To roll a robot's forearm by ±155°, a gear on the forearm's bearing is driven by a 42-tooth, module 2 pinion at 110 mm centre distance, whose teeth lie 11 to 25 mm from the bearing's face. The pinion's drive slides toward the gear in its seat, and is set to 0.03 mm of backlash. The bearing's inner ring has an 80 mm bore and ten holes for M5 screws on a 97 mm circle, through which the gear is clamped: five screws end in a spindle on the bearing's other side, and five longer ones, in between, go on through it into the forearm. A fixed tube of 70 mm diameter with cables inside runs through the middle, and a 70 × 85 × 8 mm lip seal must close the gap round it. The joint takes 27 N·m, 70 N·m at peak, in grease, and the yearly need is 1,200.

The centre distance sets 68 teeth, and the tube in the middle makes the gear a ring. Its bore is 71 mm, which clears the tube by 0.5 mm all round, and widens to 85 mm over the last 8 mm for the lip seal.

A 6 mm spigot centres it in the bearing. From there a 110 mm body leads to the teeth, 12 mm wide and 140 mm over their tips, at 12 to 24 mm from the bearing. The step beside them gives the hob its run-out.

Ten 5.5 mm holes pass the screws. At about 9 kN each and a friction of 0.15 they hold the gear with 10 × 9,000 × 0.15 × 0.0485 = 650 N·m. Only the five longer ones press the spindle on the forearm, and hold half of that there, 330 N·m, still far over the peak.

42CrMo4 is turned from quenched and tempered bar and hobbed. The teeth are induction-hardened for wear, then spigot and seal seat are ground, as they decide how true the gear and the seal run.

The part in build123d (millimetres):

```python
"""J4 gear."""

import copy
import math
from collections import namedtuple
from build123d import *

CUT = Mode.SUBTRACT
Metric = namedtuple("Metric", "pitch drill clear head key bore")
METRIC = {3: Metric(0.5, 2.5, 3.4, 5.5, 2.5, 6.5), 4: Metric(0.7, 3.3, 4.5, 7, 3, 8), 5: Metric(0.8, 4.2, 5.5, 8.5, 4, 10),
          6: Metric(1, 5, 6.6, 10, 5, 11), 8: Metric(1.25, 6.8, 9, 13, 6, 15), 10: Metric(1.5, 8.5, 11, 16, 8, 18),
          12: Metric(1.75, 10.2, 13.5, 18, 10, 20), 16: Metric(2, 14, 17.5, 24, 14, 26)}
DRILL_POINT = 0.18  # height of a 140 degree point, in diameters


def level(z, x=0, y=0):
    """Sketch plane (x, y), looking up."""
    return Plane((x, y, z), (1, 0, 0), (0, 0, 1))


def across(x, y=0, z=0):
    """Sketch plane (y, z), looking to the rear."""
    return Plane((x, y, z), (0, 1, 0), (1, 0, 0))


def over(plane):
    """The same plane, looking the other way."""
    return Plane(plane.origin, plane.x_dir, -plane.z_dir)


def polar(radius, angle, x=0, y=0):
    return x + radius * math.cos(math.radians(angle)), y + radius * math.sin(math.radians(angle))


def ring(circle, count, start=0):
    return [polar(circle / 2, start + 360 * k / count) for k in range(count)]


def outline(points):
    """A face through corners (x, y) or (x, y, radius)."""
    spots, turns = [Vector(p[0], p[1]) for p in points], []
    for k, point in enumerate(points):
        here = spots[k]
        back, ahead = (spots[k - 1] - here).normalized(), (spots[(k + 1) % len(spots)] - here).normalized()
        if len(point) > 2:
            half = math.acos(back.dot(ahead)) / 2
            leg, rise = point[2] / math.tan(half), point[2] / math.sin(half) - point[2]
            turns.append((here + back * leg, here + (back + ahead).normalized() * rise, here + ahead * leg))
        else:
            turns.append((here,))
    edges = []
    for turn, following in zip(turns, turns[1:] + turns[:1]):
        if len(turn) > 1:
            edges.append(Edge.make_three_point_arc(*turn))
        if (following[0] - turn[-1]).length > 1e-6:
            edges.append(Edge.make_line(turn[-1], following[0]))
    return Face(Wire(edges))


def disc(diameter, x=0, y=0):
    return Face(Wire.make_circle(diameter / 2, level(0, x, y)))


def gear_outline(module, teeth, backlash=0.1, tip_over=0, arcs=1):
    """Involute spur teeth, 20 degrees, one of them on +x; each flank is so many arcs."""
    pitch, pressure = module * teeth / 2, math.radians(20)
    base, root, tip = pitch * math.cos(pressure), pitch - 1.25 * module, pitch + module + tip_over

    def half(r):
        roll = math.acos(min(base / r, 1))
        return math.degrees((math.pi * module / 2 - backlash) / (2 * pitch) + math.tan(pressure) - pressure - math.tan(roll) + roll)

    edges, radii = [], [pitch + (tip - pitch if k > 0 else pitch - root) * k / arcs for k in range(-arcs, arcs + 1)]
    for k in range(teeth):
        mid = 360 * k / teeth
        rising, falling = [polar(r, mid - half(r)) for r in radii], [polar(r, mid + half(r)) for r in radii[::-1]]
        up, down = [[Edge.make_three_point_arc(*side[2 * i:2 * i + 3]) for i in range(arcs)] for side in (rising, falling)]
        edges += [*up, Edge.make_line(rising[-1], falling[0]), *down, Edge.make_line(falling[-1], polar(root, mid + 360 / teeth - half(root)))]
    return Face(Wire(edges))


def pad(face, plane, height, draft=0, edge=0, mode=Mode.ADD):
    """Extrudes a sketch from a plane, with draft, and with a radius on the far edge."""
    way = plane.z_dir * math.copysign(1, height)
    face = plane * face
    face = face if face.normal_at().dot(way) > 0 else -face
    solid = Solid.extrude_taper(face, way * abs(height), draft) if draft else Solid.extrude(face, way * abs(height))
    if edge:
        solid = solid.fillet(edge, solid.faces().sort_by(Axis((0, 0, 0), way))[-1].edges())
    add(solid, mode=mode)


def spun(profile):
    return Solid.revolve(Plane.XZ * outline(profile), 360, Axis.Z)


def turned(profile, plane=Plane.XY, mode=Mode.ADD):
    """Revolves corners (radius, height) about a plane's normal."""
    add(plane * spun(profile), mode=mode)


def pins(diameter, points, plane, height, mode=Mode.ADD):
    add([Solid.extrude(plane * disc(diameter, *p), plane.z_dir * height) for p in points], mode=mode)


class Screws:
    """A screw pattern. Its plane is the joint face and looks toward the heads; grip is the clamped thickness."""

    def __init__(self, size, length, grip, points, plane=Plane.XY, flip=False, sunk=0, washer=0):
        self.size, self.length, self.grip, self.sunk, self.washer, self.metric = size, length, grip, sunk, washer, METRIC[size]
        self.points = [(x, -y) for x, y in points] if flip else points
        self.plane = over(plane) if flip else plane
        self.thread_depth = math.ceil(length - grip - washer + 1.5 * self.metric.pitch)
        self.drill_depth = math.ceil(self.thread_depth + 2 * self.metric.pitch)

    def on(self, plane):
        """The same pattern in another piece's frame."""
        other = copy.copy(self)
        other.plane = plane
        return other

    def spots(self, height=0):
        return [self.plane.location * Pos(x, y, height) for x, y in self.points]

    def heads(self):
        return self.spots(self.grip + self.washer)

    def tap(self):
        r, core, end = self.size / 2, self.metric.drill / 2, self.drill_depth
        hole = spun([(0, 0.01), (r, 0.01), (r, -self.thread_depth), (core, -self.thread_depth), (core, -end), (0, -end - 2 * core * DRILL_POINT)])
        add([spot * hole for spot in self.spots()], mode=CUT)

    def clear(self):
        pins(self.metric.clear, self.points, self.plane, self.grip, CUT)
        if self.sunk:
            pins(self.metric.bore, self.points, self.plane.offset(self.grip), self.sunk, CUT)

    def threads(self):
        return [{"male": False, "d": self.size, "pitch": self.metric.pitch, "from": list(a.position), "to": list(b.position)}
                for a, b in zip(self.spots(), self.spots(-self.thread_depth))]


J4_MODULE = 2
J4_GEAR_TEETH = 68
TOOTH_THINNING = 0.015
Roller = namedtuple("Roller", "bore outer width pitch")
J4_BEARING = Roller(80, 165, 22, 124)
FIT = 0.04
J4_BEARING_SEAT = -165
ROOT_FACE = -207
J4_GEAR_LENGTH = 24
J4_FACE_WIDTH = 12
SPINDLE = 110
SPINDLE_LENGTH = J4_BEARING_SEAT - ROOT_FACE
J4_BORE = 71
J4_INNER_SEAL, J4_INNER_SEAL_WIDTH = 85, 8
J4_GEAR_SCREWS = Screws(5, 55, J4_BEARING.width + J4_GEAR_LENGTH, ring(97, 5), across(J4_BEARING_SEAT))
ROOT_SCREWS = Screws(5, 100, J4_GEAR_SCREWS.grip + SPINDLE_LENGTH, ring(97, 5, 36), across(ROOT_FACE))
Round = namedtuple("Round", "outside inside")
J4_SPIGOT, J4_SEAL_FLOOR = J4_BEARING.bore - FIT, J4_GEAR_LENGTH - J4_INNER_SEAL_WIDTH
J4_GEAR_TIP = J4_MODULE * (J4_GEAR_TEETH + 2)
J4_GEAR_FACE = (J4_GEAR_LENGTH - J4_FACE_WIDTH, J4_GEAR_LENGTH)
J4_GEAR_SHAPE = Round([(J4_SPIGOT - 1, -6), (J4_SPIGOT, -5.5), (J4_SPIGOT, 0), (SPINDLE, 0), (SPINDLE, J4_GEAR_FACE[0], 1), (J4_GEAR_TIP, J4_GEAR_FACE[0]), (J4_GEAR_TIP, J4_GEAR_LENGTH)],
                      [(J4_BORE, -6), (J4_BORE, J4_SEAL_FLOOR), (J4_INNER_SEAL, J4_SEAL_FLOOR), (J4_INNER_SEAL, J4_GEAR_LENGTH - 0.5), (J4_INNER_SEAL + 1, J4_GEAR_LENGTH)])


def lathe(shape):
    inside = shape.inside or [(0, shape.outside[0][1]), (0, shape.outside[-1][1])]
    turned([(d / 2, *rest) for d, *rest in shape.outside + inside[::-1]])


def cut_teeth(module, teeth, face):
    pad(Face(disc(module * (teeth + 4)).outer_wire(), [gear_outline(module, teeth, TOOTH_THINNING, tip_over=0.01, arcs=2).outer_wire()]), level(face[0]), face[1] - face[0], mode=CUT)


with BuildPart() as gear:
    lathe(J4_GEAR_SHAPE)
    cut_teeth(J4_MODULE, J4_GEAR_TEETH, J4_GEAR_FACE)
    for screws in (J4_GEAR_SCREWS, ROOT_SCREWS):
        screws.on(Plane.XY).clear()

result = gear.part
```
